Where the tube that joins an aircraft's wings ends, a rib must steady its socket and seat the M5 screw that keeps the wing on. The section has a 431 mm chord, 14% thickness and 3.5% camber. Measured from its leading edge and chord line, the 47 mm socket is centred 165 mm back and 15 mm up. Upright webs 3 mm thick cross at 73, 129, 207 and 293 mm; at 129 mm there are also spar caps, 26 mm wide and 3 mm thick, under both skins. The screw comes from below, square to the skin, into the tube; its head is 9.5 mm across. A 4 mm lead passes 233 mm back and 13 mm up. A metal plate against the rib's inner face carries the tube's bending load to the spar. We need 12 a year.

Above and below the socket's hole less than 6 mm of wood is left, so the rib can only steady the tube; the metal plate beside it does the heavy work.

The screw sets the thickness. Its 5.5 mm hole runs up through the rib's edge, and 9 mm plywood leaves 1.75 mm on each side and supports nearly the whole head. The hole leans 1.5° so that the head sits square to the skin.

The outline and openings are laser-cut; only the screw's hole is drilled. Slots from below let the rib drop over the four webs, and notches clear the spar caps. A slot of 30 by 24 mm passes the lead. Holes of 26 mm near the nose and 21 and 16 mm behind the rear web take out wood that carries little.

The part in build123d (millimetres):

```python
"""Sleeve rib."""

import math
from build123d import *

GLUE = 0.2
PYLON_W = 85
THIN_PLY = 3
THICK_PLY = 6
HEAVY_PLY = 9
ROOT, PANEL, BAY_END, TIP_JOINT = PYLON_W + 0.1, 2640, 3885, 4690
ROOT_CHORD, PANEL_CHORD, TIP_CHORD = 450, 318, 184
WING_FOIL = (0.14, 0.035)
FOIL_BREAKS = (0, 0.004, 0.016, 0.045, 0.1, 0.19, 0.3, 0.45, 0.65)  # a section is a chain of arcs between these
NOSE_WEB = 0.17
SPAR = 0.3
MIDDLE_WEB = 0.48
REAR_SPAR = 0.68
HINGE = 0.75
CAP, CAP_WIDTHS, CAP_SINK = 3, (27, 22, 8), (0.28, 0.2)  # spar caps at root, panel joint and tip
METAL_RIB, LEAD_WAY, LEAD_HOLE = 4, (-0.54, 0.031), 12  # four ribs take the panel joiner's couple; the servo lead's place is in parts of the chord
RIBS = {"root": (ROOT + HEAVY_PLY / 2, HEAVY_PLY), "sleeve": (440, HEAVY_PLY), "inner": (930, THIN_PLY), "middle": (1420, THIN_PLY),
        "outer": (1910, THIN_PLY), "anchor": (2400, METAL_RIB), "joint": (PANEL - METAL_RIB / 2, METAL_RIB), "panel": (PANEL + METAL_RIB / 2, METAL_RIB),
        "socket": (2873.5, METAL_RIB), "lock": (2880, HEAVY_PLY), "servo": (3196, THIN_PLY), "horn": (3275, THIN_PLY), "bay": (3570, THIN_PLY),
        "seam": (BAY_END, THICK_PLY), "end": (4290, THIN_PLY), "tip": (TIP_JOINT - THICK_PLY / 2, THICK_PLY)}  # station, thickness
JOINER_AT = (-165, 15)
ROOT_SOCKET_D = 47
YOKE = 3
YOKES = {f"{rib} yoke": (RIBS[rib][0] + side * (RIBS[rib][1] + YOKE) / 2, YOKE) for rib, side in (("root", 1), ("sleeve", -1))}  # station, thickness
OUTER_JOINER_AT = (-126, 10.5)
OUTER_JOINER_D = 28
SLEEVE = 1.5
ROOT_PINS = ((-55, 11), (-282, 12))
PANEL_PINS = ((-42, 8), (-196, 8.5))
PIN_D = 8
ROOT_PLUG_AT, PANEL_PLUG_AT, PLUG_D = (-245, 14), (-167, 10), 12
AILERON = (PANEL + 1.5, BAY_END - THICK_PLY / 2 - 1.5)
HINGE_DEPTH = 1.7
HORN_Y = 3250
HATCH_FRAME = (88, 58, 3)
HATCH_Z = -12
ALONG = Plane.XZ.location


def point(place, x=0.0, y=0.0, z=0.0):
    return (place * Pos(x, y, z)).position


def seen_from(place, spot):
    """A point in the axes of a placed piece."""
    return Plane(place).to_local_coords(Vector(spot))


def chord_at(y):
    (y0, c0), (y1, c1) = ((ROOT, ROOT_CHORD), (PANEL, PANEL_CHORD)) if y <= PANEL else ((PANEL, PANEL_CHORD), (TIP_JOINT, TIP_CHORD))
    return c0 + (c1 - c0) * (y - y0) / (y1 - y0)


def foil_point(foil, chord, s, face, wall=0.0):
    """A point of a section's upper (face 1) or lower (-1) side at the part s of its chord, wall outside the skin's inner face."""
    def plain(s):
        half = 5 * foil[0] * (0.2969 * math.sqrt(s) - 0.126 * s - 0.3516 * s ** 2 + 0.2843 * s ** 3 - 0.1036 * s ** 4)
        return Vector(-s, 0, foil[1] * (1 - ((s - 0.3) / (0.3 if s < 0.3 else 0.7)) ** 2) + face * half) * chord
    if s in (0, 1):
        return Vector(wall, 0, 0) if s == 0 else Vector(-chord - 0.7 * wall, 0, 0.7 * face * wall)
    way = (plain(1.001 * s) - plain(0.999 * s)).normalized()
    return plain(s) + Vector(way.Z, 0, -way.X) * face * wall


def wing_point(y, s, face, wall=0.0):
    return foil_point(WING_FOIL, chord_at(y), s, face, wall) + Vector(0, y, 0)


def cap_face(y, face):
    """Height of a spar cap's outer face."""
    return wing_point(y, SPAR, face).Z - face * CAP_SINK[face < 0]


def hinge_place(y):
    """On the aileron's hinge line: x forward, y down, z outward."""
    a, b = (wing_point(end, HINGE, 1, -HINGE_DEPTH) for end in (PANEL, BAY_END))
    return Plane(wing_point(y, HINGE, 1, -HINGE_DEPTH), (b - a).cross(Vector(0, 0, 1)), b - a).location


def along_skin(place, y, s, face):
    """The turn about a place's z that lays its x along the wing's skin."""
    a, b = (seen_from(place, wing_point(y, s + d, face)) for d in (0.02, -0.02))
    return Rot(0, 0, math.degrees(math.atan2(b.Y - a.Y, b.X - a.X)))


LOCKS = {"sleeve": (JOINER_AT, 1.5, 5), "lock": (OUTER_JOINER_AT, 2, 4)}  # the joiner's place, tilt, thread


def lock_axis(rib):
    """On the joiner's axis, with z toward the screw's head."""
    (x, z), tilt, _ = LOCKS[rib]
    return Pos(x, RIBS[rib][0], z) * Rot(0, 180 + tilt, 0)


def lock_seat(rib):
    y, thickness = RIBS[rib]
    edge = wing_point(y + thickness / 2, (0.7 - LOCKS[rib][0][0]) / chord_at(y), -1, -GLUE)
    return lock_axis(rib) * Pos(0, 0, seen_from(lock_axis(rib), edge).Z)


AILERON_AXIS = hinge_place(HORN_Y)
HATCH_Y = HORN_Y + HATCH_Z - 3
HATCH_MID = seen_from(AILERON_AXIS, wing_point(HATCH_Y, 0.5, -1, -0.8))
HATCH_PLACE = AILERON_AXIS * Pos(HATCH_MID.X, HATCH_MID.Y, HATCH_Z) * along_skin(AILERON_AXIS, HATCH_Y, 0.5, -1)


def foil_arcs(foil, chord, face, wall=0.0, at=(0, 0, 0), end=1, start=0):
    spot, breaks = lambda s: foil_point(foil, chord, s, face, wall) + Vector(at), (start, *(s for s in FOIL_BREAKS if start < s < end), end)
    return [Edge.make_three_point_arc(spot(a), spot((math.sqrt(a) + math.sqrt(b)) ** 2 / 4), spot(b)) for a, b in zip(breaks, breaks[1:])]


def rib_outline(foil, chord, gap=GLUE, lead=0.0, end=0.94):
    upper, lower = (foil_arcs(foil, chord, face, -gap, (lead, 0, 0), end) for face in (1, -1))
    return Plane.XZ.to_local_coords(Face(Wire([*upper, Edge.make_line(upper[-1] @ 1, lower[-1] @ 1), *lower])))


def cap_width(y):
    inner = y <= PANEL
    start, end = (ROOT, PANEL) if inner else (PANEL, TIP_JOINT)
    wide, narrow = CAP_WIDTHS[:2] if inner else CAP_WIDTHS[1:]
    return wide + (narrow - wide) * (y - start) / (end - start)


def web_edge(y, s, face):
    """Height of a web's upper or lower edge: the main web stands between the caps, the others between the skins."""
    return cap_face(y, face) - face * (CAP + 0.1) if s == SPAR else wing_point(y, s + math.copysign(THIN_PLY / 2, s - SPAR) / chord_at(y), face).Z - face * 0.1


def web_middle(y, s):
    return (web_edge(y, s, 1) + web_edge(y, s, -1)) / 2


def rib_face(name, side):
    """The inner (-1) or outer (1) face of a rib or yoke."""
    y, thickness = (RIBS | YOKES)[name]
    return y + side * thickness / 2


FOAM_WEBS = {"Inner nose web": (NOSE_WEB, rib_face("root", 1), rib_face("anchor", -1)), "Inner middle web": (MIDDLE_WEB, rib_face("root", 1), rib_face("anchor", -1)),
             "Outer nose web": (NOSE_WEB, rib_face("lock", 1), rib_face("seam", -1)), "Lock middle web": (MIDDLE_WEB, rib_face("lock", 1), rib_face("servo", -1) - 2),
             "Bay middle web": (MIDDLE_WEB, rib_face("horn", 1) + 6, rib_face("seam", -1))}  # part of the chord, inner and outer end


def halving(y, s, thickness):
    """The slot from below by which a rib sits on a web."""
    with BuildSketch() as slot:
        with Locations((-s * chord_at(y), web_middle(y, s) + 0.1)):
            Rectangle(THIN_PLY + GLUE + 0.06 * thickness, 60, align=(Align.CENTER, Align.MAX))
    return slot.sketch


def cap_notches(y, thickness):
    with BuildSketch() as notches:
        with Locations(*((-SPAR * chord_at(y), web_edge(y + thickness / 2, SPAR, face) + face * 10) for face in (1, -1))):
            Rectangle(cap_width(y) + 0.6, 20)
    return notches.sketch


PANEL_SOCKET_D = OUTER_JOINER_D + 2 * SLEEVE
SLEEVE_HOLE, OUTER_SLEEVE_HOLE = (JOINER_AT, ROOT_SOCKET_D + GLUE), (OUTER_JOINER_AT, PANEL_SOCKET_D + GLUE)
JOINT_HOLES = [OUTER_SLEEVE_HOLE, (PANEL_PLUG_AT, PLUG_D + GLUE), *((pin, PIN_D + GLUE) for pin in PANEL_PINS)]
RIB_HOLES = {"root": [SLEEVE_HOLE, (ROOT_PLUG_AT, PLUG_D + GLUE), *((pin, PIN_D + GLUE) for pin in ROOT_PINS)],
             "sleeve": [SLEEVE_HOLE], "anchor": [OUTER_SLEEVE_HOLE], "joint": JOINT_HOLES, "panel": JOINT_HOLES, "socket": [OUTER_SLEEVE_HOLE], "lock": [OUTER_SLEEVE_HOLE]}
GROMMET_RIBS = ("anchor", "socket")
LIGHTENING = {"root": (0.74, 0.81), "sleeve": (0.74, 0.81), "anchor": (0.21, 0.62, 0.74, 0.81), "joint": (0.21,), "panel": (0.21,), "socket": (0.21, 0.62)}  # holes, at parts of the chord
LIGHTENING_D = 0.65  # of the section's depth there


def lead_way(y):
    return tuple(part * chord_at(y) for part in LEAD_WAY)


def lock_in_rib(name):
    return ALONG.inverse() * Pos(0, -RIBS[name][0], 0) * lock_seat(name)


name = "sleeve"

y, thickness = RIBS[name]
outer = y + thickness / 2
chord, webs = chord_at(outer), [s for s, start, end in FOAM_WEBS.values() if start < y < end]
with BuildPart() as rib:
    with BuildSketch():
        add(rib_outline(WING_FOIL, chord, end=HINGE - 0.02 if PANEL < y < AILERON[1] else 0.94))
        add(cap_notches(y, thickness), mode=Mode.SUBTRACT)
        add([halving(y, s, thickness) for s in (SPAR, REAR_SPAR, *webs)], mode=Mode.SUBTRACT)
        for spot, d in RIB_HOLES.get(name, ()):
            with Locations(spot):
                Circle(d / 2, mode=Mode.SUBTRACT)
        for s in LIGHTENING.get(name, ()):
            top, foot = (wing_point(outer, s, face).Z for face in (1, -1))
            with Locations((-s * chord, (top + foot) / 2)):
                Circle(round(LIGHTENING_D * (top - foot)) / 2, mode=Mode.SUBTRACT)
        if name in ("servo", "horn"):  # these two carry the hatch frame
            a, b = (point(HATCH_PLACE, x, -HATCH_FRAME[2] - 0.1, y - HATCH_Y) for x in (HATCH_FRAME[0] / 2 + 6, -HATCH_FRAME[0] / 2 - 0.5))
            Polygon((a.X, a.Z), (b.X, b.Z), (b.X, b.Z - 10), (a.X, a.Z - 10), align=None, mode=Mode.SUBTRACT)
        if name not in ("root", "joint", "panel"):
            with Locations((-0.1 * chord, 0.02 * chord)):
                Circle(0.03 * chord, mode=Mode.SUBTRACT)
            short = name in RIB_HOLES or MIDDLE_WEB in webs
            with Locations(lead_way(y) if short else (-0.5 * chord, 0.032 * chord)):  # the servo lead's way
                if name in GROMMET_RIBS:
                    Circle(LEAD_HOLE / 2, mode=Mode.SUBTRACT)
                else:
                    SlotOverall((0.07 if short else 0.24) * chord, 0.056 * chord, mode=Mode.SUBTRACT)
            if short and name not in RIB_HOLES:
                with Locations((-0.395 * chord, 0.034 * chord)):
                    Circle(0.042 * chord, mode=Mode.SUBTRACT)
    extrude(amount=thickness / 2, both=True)
    if name in LOCKS:
        with Locations(lock_in_rib(name)):
            Hole(LOCKS[name][2] / 2 + 0.25, 18)

result = rib.part
```
